The bracket joins a prosthetic thumb to the pivot on which it is swung by hand. Datum: the pivot axis, and the friction face square to it; x points to the thumb, z up out of the face.
- Pivot: a 5.03 mm stud is pressed in on the axis; a 12 mm friction disc lies on the face.
- Stop: a 3.18 mm dowel pin is pressed in at x 7.8.
- Above the face a tongue turns. On the thumb's side it reaches a radius of 9.6 mm, on the other 26.5 mm.
- The thumb's foot, 19 x 18.5 mm, sits square to x at x 13. Its centre is level with the face and 1 mm aside, toward -y; its width is tilted 18 degrees from the face, with the +y end up.
- Three M2 x 5 screws come through its 2 mm floor: two 5.3 mm either side of its centre line, 5.75 mm above centre, one on the line, 6.25 mm below.
- A 3.4 mm cable grommet sits beside the foot's +y end, 11.5 mm from its centre line and 0.75 mm below centre.

Load: 50 N on the thumb's pad, at x 88.5. Sweat. 40 a year.

Two flat faces at right angles, one with its outline rolled by 18 degrees, suit milling from solid. 303 stainless cuts well; it resists sweat less than 316 would, which I accept for the easier milling.

The lug under the friction disc is 12 mm wide and 4.5 mm thick. Its critical section runs through the stud's hole, since the lug bears on the disc beyond it. There 50 N × cos 18° × 88.5 mm gives 4.2 N m, on (12 − 5) × 4.5² / 6 = 24 mm³: about 180 MPa, below the 240 MPa or so at which annealed 303 yields.

The seat is a plate 3 mm thick with the outline of the thumb's foot. Its inner face lies at x 10, which leaves 0.4 mm to the turning tongue. The M2 threads go right through, and 5 mm screws fill them exactly after the 2 mm floor.

An ear of 2.8 mm radius carries the grommet's 3 mm hole. A 2 mm slit opens it to the edge, so the lead is laid in from the side and its plug needn't pass.

The part in build123d (millimetres):

```python
"""Thumb bracket. The origin is on the pivot axis, 3 mm below the friction face."""

import math
from build123d import *

SEGMENT_W = 6
FORK_W, FORK_GAP = 19, 15.2
FOOT_FRONT = 6
FOOT_BACK = 12.5
FOOT_X = (FORK_GAP + SEGMENT_W) / 4
FOOT_SCREWS = [(-FOOT_X, -2.5), (FOOT_X, -2.5), (0, 9.5)]
FOOT_SCREW_D = 2
PLATE_T = 3
WIRE_HOLE_D = 3
WIRE_SLIT = 2
FOOT_MID = (FOOT_BACK - FOOT_FRONT) / 2
TONGUE_W = 12
SEAT_X, SEAT_UP, SEAT_ASIDE, SEAT_ROLL, SEAT_R = 13, 3, 1, 18, 2
BRACKET_T = 4.5  # the lug bears 5 kg on the thumb's pad, against which the wearer's own fingers squeeze
BRACKET_Z = PLATE_T - BRACKET_T
BRACKET_WIRE_HOLE, BRACKET_EAR_R = (-11.5, 4), 2.8
STUD_D = 5
DISC_D = TONGUE_W
STOP_PIN_SEAT = 3.15
STOP_R = 7.8


def sin(a):
    return math.sin(math.radians(a))


def cos(a):
    return math.cos(math.radians(a))


def hull(*circles):
    """The face that a band round these circles (u, v, radius) encloses; they are listed anticlockwise, and a corner has radius 0."""
    spans = []
    for (u0, v0, r0), (u1, v1, r1) in zip(circles, (*circles[1:], circles[0])):
        side = math.degrees(math.atan2(v1 - v0, u1 - u0) - math.acos((r0 - r1) / math.hypot(u1 - u0, v1 - v0)))
        spans.append(((u0 + r0 * cos(side), v0 + r0 * sin(side)), (u1 + r1 * cos(side), v1 + r1 * sin(side)), side))
    edges = []
    for (u, v, r), before, after in zip(circles, (spans[-1], *spans), spans):
        if r:
            mid = before[2] + (after[2] - before[2]) % 360 / 2
            edges.append(Edge.make_three_point_arc(before[1], (u + r * cos(mid), v + r * sin(mid)), after[0]))
        edges.append(Edge.make_line(after[0], after[1]))
    return Face(Wire(edges))


ALONG_X = Rot(0, 90, 0)
SEAT = Pos(SEAT_X, -SEAT_ASIDE, SEAT_UP) * ALONG_X * Rot(0, 0, SEAT_ROLL - 90) * Pos(0, -FOOT_MID, 0)  # where the thumb's foot sits


def seat_outline():
    """The thumb's foot, with an ear for the grommet."""
    x, front, back = FORK_W / 2 - SEAT_R, SEAT_R - FOOT_FRONT, FOOT_BACK - SEAT_R
    return hull((x, front, SEAT_R), (x, back, SEAT_R), (-x, back, SEAT_R), (*BRACKET_WIRE_HOLE, BRACKET_EAR_R), (-x, front, SEAT_R))


with BuildPart() as bracket:
    with BuildSketch(Plane(SEAT)):
        add(seat_outline())
        with Locations(*FOOT_SCREWS):
            Circle(FOOT_SCREW_D / 2, mode=Mode.SUBTRACT)
        with Locations(BRACKET_WIRE_HOLE):  # the lead is laid in from the side
            Circle(WIRE_HOLE_D / 2, mode=Mode.SUBTRACT)
            Rectangle(2 * BRACKET_EAR_R, WIRE_SLIT, align=(Align.MAX, Align.CENTER), mode=Mode.SUBTRACT)
    extrude(amount=-PLATE_T)
    with BuildSketch(Plane.XY.offset(BRACKET_Z)):
        add(hull((0, 0, DISC_D / 2), (SEAT_X - 1, -DISC_D / 2, 0), (SEAT_X - 1, DISC_D / 2, 0)))
        Circle(STUD_D / 2, mode=Mode.SUBTRACT)
        with Locations((STOP_R, 0)):
            Circle(STOP_PIN_SEAT / 2, mode=Mode.SUBTRACT)
    extrude(amount=BRACKET_T)

result = bracket.part
```
